The robot driver of a toy needs a head with lit eyes and a hat that comes off. Datum is the centre of the neck's shoulder; y forward, z up.

- Neck: a plug 33 wide, 32.6 long, 3 high.
- Motor: its top and leads stand up through the neck to z 11, within a 26 mm square.
- Eyes: two 5 mm LEDs with 5.8 mm flanges, 26 apart on a wire frame, facing forward. With the hat off, the user pushes them in from inside and pulls them out again.
- Hat: its socket is 44.4 × 54.4, corner radius 17.2, 2 deep, centred at y 2.3. It holds two magnets, 6 × 1.5, at x ±17, 0.6 above the joint. They need partners in the head, which must not be pulled out over time.

Head height is limited to 70. Indoors. We build 20 a year.

Motor, leads and fingers all need the inside, so the head is a hollow PLA shell with 1.6 mm walls. The outline is 44 × 54 mm, which gives the hat 0.2 mm all round, and it is 53 mm high.

The underside has a socket of 33.2 × 32.8 mm for the neck, 4 mm deep. The crown is open inside a 4 mm rim, so fingers can reach the lamps with the hat off.

Each eye has a tube with a 5.3 mm bore. Three small ribs narrow it to 4.8 mm over 4 mm, so they grip a 5 mm lamp without glue and let it go again.

The crown is 3 mm thick. A 1.8 mm slot runs in it from magnet to magnet, open in the middle. The magnets slide in sideways and lie under 0.6 mm of skin, so the hat pulls them against the print and not off their glue.

It is printed on its flat crown, with the neck opening upward.

The model, in CadQuery:

```python
"""Head."""

import math
import cadquery as cq


def polar(r, angle, origin=(0, 0)):
    return origin[0] + r * math.cos(math.radians(angle)), origin[1] + r * math.sin(math.radians(angle))


def heading(a, b):
    return math.degrees(math.atan2(b[1] - a[1], b[0] - a[0]))


SIDES = (-1, 1)  # left, right
GLUE_GAP = 0.1
LEAD_IN = 0.4
PUSH_FIT = 0.2
EYE_X = 13
LED_FLANGE = 5.8
NECK_W = 33
NECK_L = 32.6
NECK_IN = 3
HEAD_W, HEAD_L, HEAD_H, HEAD_R, HEAD_AHEAD, HEAD_WALL, HEAD_ROOF = 44, 54, 53, 17, 2.3, 1.6, 3
JAW_UP, JAW_SLOPE, JAW_PROUD, CHIN_R = 14.4, 11, 0.3, 7
EYE_UP, EYE_D, EYE_PROUD, EYE_CORNER, NOSE_UP, NOSE_TOP, NOSE_BALL = 36, 10, 2.4, 7, 20.5, 31, 3.8
SOCKET_Y, SOCKET_D, SOCKET_BORE, CRUSH_BORE, CRUSH_RIB, CRUSH_L = 23, 8.4, 5.3, 4.8, 1.2, 4  # three ribs grip each lamp
MAGNET_D, MAGNET_H, MAGNET_X, CROWN_RIM = 6, 1.5, 17, 4
MAGNET_SKIN = 0.6  # the magnets are slid in behind it, and pull against it and not on their glue
MAGNET_SLOT = MAGNET_H + 0.3  # a sliding fit under its bridged roof


def tapered_bar(a, ra, b, rb):
    """Two circles and the straight sides that touch both."""
    way, spread = heading(a, b), math.degrees(math.acos((ra - rb) / math.dist(a, b)))
    outline = (
        cq.Workplane("XY")
        .moveTo(*polar(ra, way + spread, a))
        .threePointArc(polar(ra, way + 180, a), polar(ra, way - spread, a))
        .lineTo(*polar(rb, way - spread, b))
        .threePointArc(polar(rb, way, b), polar(rb, way + spread, b))
        .close()
    )
    return cq.Sketch().face(outline.val())


def rounded_rect(width, length, radius):
    return cq.Sketch().rect(width, length).vertices().fillet(radius).reset()


def head_outline(grow=0):
    outline = rounded_rect(HEAD_W + 2 * grow, HEAD_L + 2 * grow, HEAD_R + grow)
    return outline.moved(cq.Location((0, HEAD_AHEAD, 0)))


def level(z):
    return cq.Workplane("XY", origin=(0, 0, z))


MAGNETS = [(s * MAGNET_X, HEAD_AHEAD) for s in SIDES]

face = HEAD_AHEAD + HEAD_L / 2
splay = math.degrees(math.asin((EYE_X - HEAD_W / 2 + HEAD_R) / HEAD_R))  # the eyes stand square on the rounded corners
eye_y = face - HEAD_R + polar(HEAD_R, splay)[0]
eyes = [
    cq.Plane(
        origin=(s * EYE_X, eye_y, EYE_UP),
        xDir=(s * polar(1, splay)[0], -polar(1, splay)[1], 0),
        normal=(*polar(1, 90 - s * splay), 0),
    )
    for s in SIDES
]
eye = (
    level(EYE_PROUD)
    .placeSketch(tapered_bar((0, 0), EYE_D / 2, (EYE_CORNER - 1.5, 0), 1.5))
    .extrude(-2 * EYE_PROUD)
    .faces(">Z").edges().fillet(1.2)
)

above_jaw = level(JAW_UP).transformed(rotate=(-JAW_SLOPE, 0, 0)).rect(3 * HEAD_W, 3 * HEAD_L).extrude(HEAD_H)
head = (
    level(0)
    .placeSketch(head_outline(JAW_PROUD))
    .extrude(HEAD_H / 2)
    .faces("<Z").edges().fillet(CHIN_R)
    .cut(above_jaw)
    .union(level(CHIN_R).placeSketch(head_outline()).extrude(HEAD_H - CHIN_R))
    .faces(">Z").edges().chamfer(LEAD_IN)
)
for plane in eyes:
    head = head.union(eye.val().moved(cq.Location(plane)))

half_nose = (
    tapered_bar((0, NOSE_UP), NOSE_BALL, (0, NOSE_TOP), NOSE_BALL / 2)
    .push([(-NOSE_BALL, NOSE_UP)])
    .rect(2 * NOSE_BALL, 2 * NOSE_TOP, mode="s")
    .reset()
)
nose = cq.Workplane("XZ", origin=(0, face - 0.5, 0)).placeSketch(half_nose).revolve(360, (0, 0, 0), (0, 1, 0))
head = head.union(nose)

# it is hollow for the motor's top and the lamps
neck = rounded_rect(NECK_W + 2 * GLUE_GAP, NECK_L + 2 * GLUE_GAP, 1)
cavity = head_outline(-HEAD_WALL)
head = (
    head
    .cut(level(0).placeSketch(neck).extrude(NECK_IN + 1))
    .cut(level(NECK_IN + 1).placeSketch(neck, cavity.moved(cq.Location((0, 0, 13)))).loft())
    .cut(level(NECK_IN + 14).placeSketch(cavity).extrude(HEAD_H - HEAD_ROOF - NECK_IN - 14))
)

# sockets for 5 mm lamps
socket_plane = cq.Plane(origin=(0, SOCKET_Y, EYE_UP), xDir=(0, 0, 1), normal=(0, 1, 0))
sockets = [(0, s * EYE_X) for s in SIDES]
ribs = [polar((CRUSH_BORE + CRUSH_RIB) / 2, angle, socket) for socket in sockets for angle in (0, 120, 240)]
head = (
    head
    .union(cq.Workplane(socket_plane).pushPoints(sockets).circle(SOCKET_D / 2).extrude(CRUSH_L))
    .cut(cq.Workplane(socket_plane).pushPoints(sockets).circle(SOCKET_BORE / 2).extrude(HEAD_R))
    .union(cq.Workplane(socket_plane).pushPoints(ribs).circle(CRUSH_RIB / 2).extrude(CRUSH_L))
)
for s in SIDES:
    head = head.cut(
        cq.Solid.makeCone(
            LED_FLANGE / 2 - GLUE_GAP,
            CRUSH_BORE / 2 - GLUE_GAP,
            2 * LEAD_IN,
            pnt=cq.Vector(s * EYE_X, SOCKET_Y, EYE_UP),
            dir=cq.Vector(0, 1, 0),
        )
    )

# with the hat off, the lamps are pushed into the eyes through here
crown = head_outline(-CROWN_RIM).push(MAGNETS).circle(MAGNET_D / 2 + HEAD_WALL, mode="s").reset()
head = head.cut(level(HEAD_H).placeSketch(crown).extrude(-HEAD_ROOF))

# One slot from magnet to magnet, which is open in its middle.
magnet_slots = (
    level(HEAD_H - MAGNET_SKIN)
    .center(0, HEAD_AHEAD)
    .slot2D(2 * MAGNET_X + MAGNET_D + PUSH_FIT, MAGNET_D + PUSH_FIT)
    .extrude(-MAGNET_SLOT)
)
head = head.cut(magnet_slots)

result = head
```
